This is the left side of a climbing ladder that leans 15 degrees from upright and should look hewn, crooked and broken off at the top. Measure x from the ladder's centre line, heights from the feet, and depth forward from the plane of the back. Four rungs enter at heights 705, 1,240, 1,790 and 2,380 mm, with shoulders up to 77 mm high at x = -172, -158, -161 and -194. Their tenons are 23.8 × 44.8 mm with 5.9 mm corners and 3 mm root fillets, centred 33.8, 32.9, 32.0 and 31.0 mm deep. Wedges bear on the outer side at x = -249 (first rung) and -265 (fourth). A lost fifth rung sat at 2,940. The back rests on a beam at 2,850. One person, 1,000 N, may stand right beside this rail. It is used indoors; 12 a year, on a router that takes 3 m.

At about 2,960 mm this rail just fits the table, so I rout it in one piece from oak plank, grain lengthwise. The crooks are facets blended by 200 mm arcs, with a 110 mm straight seat at each rung so that shoulders and wedges meet flat wood.

The back stays flat for the beam and for the router table, and two 8 mm index holes in it locate every set-up. The depth tapers from 70 mm at the foot to about 60 at the top.

Mortises are 24 × 45 mm, 0.2 mm over the tenons, with 6 mm corners left by the cutter and a 3 mm lead-in that clears the root fillets. The lean turns 259 N of the load across the rail: 172 Nm at the third rung, about 3.6 MPa.

The rear 50 mm of the sole is bevelled 15 degrees to sit flat on the floor. The top breaks through a fifth mortise, 67 mm above the beam line.

CAD program (CadQuery, mm):

```python
"""Short rail."""

import math
import cadquery as cq

LEAN = 15  # from upright
A, B, C, D = 705, 1240, 1790, 2380
DEPTH, TAPER = 70, 1 / 300  # depth at the foot, and how it thins upward
EDGE_R = 8  # worn edges of the sides
HEEL = 50  # so much of each sole, from the back, is bevelled to lie flat on the floor
CROOK_R = 200  # blends one hewn facet into the next
SHORT = {0: (-180, -110), 170: (-206, -131), 440: (-228, -151), A: (-249, -172), 1000: (-243, -169),
         B: (-234, -158), 1500: (-241, -166), C: (-237, -161), 2110: (-253, -183), D: (-265, -194),
         2720: (-272, -201), 2980: (-293, -216)}
BREAK_R = 11  # a break keeps the cutter's radius
SHORT_BREAK = [(-310, 2945), (-284, 2962), (-244, 2957), (-231, 2941), (-200, 2930)]
FIFTH = 2940  # the short rail broke through this mortise
INDEX = (170, 2720)
INDEX_D, INDEX_DEEP = 8, 10
STOUT = (24, 45)  # mortises
SEAT = 110  # length of rail hewn square to a rung, for its shoulder and wedge
TENON_R = 6  # tenon edges suit the routed mortise's corners
ROOT_R = 3  # fillet at a tenon's root, and the mortise's lead-in that clears it
RUNGS = (A, B, C, D)


def depth(z):
    return DEPTH - TAPER * z


def face_x(z, side):
    """Where the rail's left (0) or right (1) face lies at height z."""
    low, high = max(k for k in SHORT if k <= z), min(k for k in SHORT if k > z)
    return SHORT[low][side] + (SHORT[high][side] - SHORT[low][side]) * (z - low) / (high - low)


def middle_x(z):
    return (face_x(z, 0) + face_x(z, 1)) / 2


def mouth(z, out=0):
    """The middle of a mortise on the rail's inner face, looking into the rail."""
    origin = (face_x(z, 1) + out, -depth(z) / 2, z)
    return cq.Workplane(cq.Plane(origin=origin, xDir=(0, -1, 0), normal=(-1, 0, 0)))


def rounded(width, height, radius):
    return cq.Sketch().rect(width, height).vertices().fillet(radius)


def rail_side(side):
    """One crooked side of the outline, with a straight seat at each rung."""
    points = []
    for z, row in SHORT.items():
        if z in RUNGS:
            points += [(row[side], z - SEAT / 2), (row[side], z + SEAT / 2)]
        else:
            points.append((row[side], z))
    return points


left, right = rail_side(0), rail_side(1)
plan = (
    cq.Sketch()
    .polygon(left + right[::-1] + left[:1])
    .vertices("not (<Y or >Y)")
    .fillet(CROOK_R)
)
part = cq.Workplane("XZ").placeSketch(plan).extrude(DEPTH + 1)

# thin the front (-Y) upward; the back stays flat on y = 0
top = max(SHORT)
back = (
    cq.Workplane("YZ")
    .polyline([(-DEPTH, 0), (-depth(top), top), (-2 * DEPTH, top), (-2 * DEPTH, 0)])
    .close()
    .extrude(400, both=True)
)
part = part.cut(back).edges("not (|X or |Y)").fillet(EDGE_R)

# bevel the sole
sole = (
    cq.Workplane("YZ")
    .polyline([(-HEEL, 0), (HEEL, 0), (HEEL, 2 * HEEL * math.tan(math.radians(LEAN)))])
    .close()
    .extrude(400, both=True)
)
part = part.cut(sole)

# broken upper end
(x0, z0), (x1, z1) = SHORT_BREAK[0], SHORT_BREAK[-1]
waste = (
    cq.Sketch()
    .polygon(SHORT_BREAK + [(x1, z1 + 100), (x0, z0 + 100), (x0, z0)])
    .vertices("not (<X or >X)")
    .fillet(BREAK_R)
)
part = part.cut(cq.Workplane("XZ").placeSketch(waste).extrude(2 * DEPTH, both=True))

for z in RUNGS + (FIFTH,):
    part = part.cut(mouth(z).placeSketch(rounded(*STOUT, TENON_R)).extrude(2 * DEPTH, both=True))
    if z in RUNGS:  # lead-in
        flare = rounded(*(size + 2 * (ROOT_R + 1) for size in STOUT), TENON_R + ROOT_R + 1)
        part = part.cut(mouth(z, out=1).placeSketch(flare).extrude(ROOT_R + 2, taper=45))

index_holes = (
    cq.Workplane("XZ")
    .pushPoints([(middle_x(z), z) for z in INDEX])
    .circle(INDEX_D / 2)
    .extrude(INDEX_DEEP, both=True)
)
part = part.cut(index_holes)

result = part
```
